On three faces of a wooden model safe, a raised centre panel and a flat border plate must be held to the wall without glue, by 240,000 small holders a year. Taking distances from the centre of the face and heights from the wall's outer surface, the 4 mm panel ends at 38 mm and lies from 4 to 8 mm high, and the 4 mm border plate begins at 59 mm, ends at 81.5 mm and lies from 1 to 5 mm high. The wall is 4 mm thick with slots of 7.9 x 4 mm centred at 46 and 67 mm, the border plate has a matching slot at 67 mm, and the holder is first pushed onto the panel's edge and then pressed down with it; it sees only handling, indoors.

One piece can do both jobs if it stands on edge, so this is a rib laser-cut from 4 mm birch plywood, small enough for the offcuts.

At its inner end a jaw, 4 mm high and 5 mm deep, takes the panel's edge. The lower lip rests on the wall and sets the panel's height, and the upper lip is 3 mm thick. Round reliefs of 0.8 mm radius at the jaw's root take away the sharp corners where a lip would start to split.

At its outer end a tail lies on the border plate as far as 76 mm and holds it down. Two 8 mm tabs grip in the 7.9 mm slots and end flush with the wall's inner face. The outer one passes through the border plate as well, and so locates it. Rounded tips lead the tabs in.

CAD program (CadQuery, mm):

```python
"""Narrow rib. X runs from the centre of the face; Y = 0 is the border plate's underside, 1 mm above the wall's outer surface."""

import cadquery as cq

T = 4  # birch plywood, sanded and sorted to 3.8 to 4; joints grip on cut sizes, never on the thickness
LEAD_IN = 0.5
PROUD = 1
RELIEF_R = 0.8
BORDER_NARROW = 59
PANEL = 38
PANEL_LIFT = 3
RIB_JAW = 33
RIB_END = 76
RIB_HEIGHT = 8.5
RIB_HOOK = 10
RIB_TAB, RIB_TABS = 8, (46, 67)


def shape(*corners):
    """A polygon plate; a third number rounds that corner."""
    plate = cq.Workplane("XY").polyline([corner[:2] for corner in corners]).close().extrude(T)
    for x, y, *radius in corners:
        if radius:
            corner = cq.selectors.NearestToPointSelector((x, y, T / 2))
            plate = plate.edges("|Z").edges(corner).fillet(radius[0])
    return plate


border_edge = BORDER_NARROW

low, high = PANEL_LIFT, PANEL_LIFT + T
part = shape((RIB_JAW, -PROUD), (border_edge, -PROUD), (border_edge, T), (RIB_END, T), (RIB_END, RIB_HEIGHT, 4),
             (PANEL + 6, RIB_HEIGHT, 3), (PANEL + 3, RIB_HOOK, 3), (RIB_JAW, RIB_HOOK, 2.5),
             (RIB_JAW, high), (PANEL, high), (PANEL, low), (RIB_JAW, low))

tabs = (
    cq.Workplane("XY")
    .pushPoints([(x, 0) for x in RIB_TABS])
    .rect(RIB_TAB, 2 * (T + PROUD))
    .extrude(T)
    .edges("|Z")
    .fillet(LEAD_IN)
)
reliefs = cq.Workplane("XY").pushPoints([(PANEL, low), (PANEL, high)]).circle(RELIEF_R).extrude(T)

result = part.union(tabs).cut(reliefs)
```
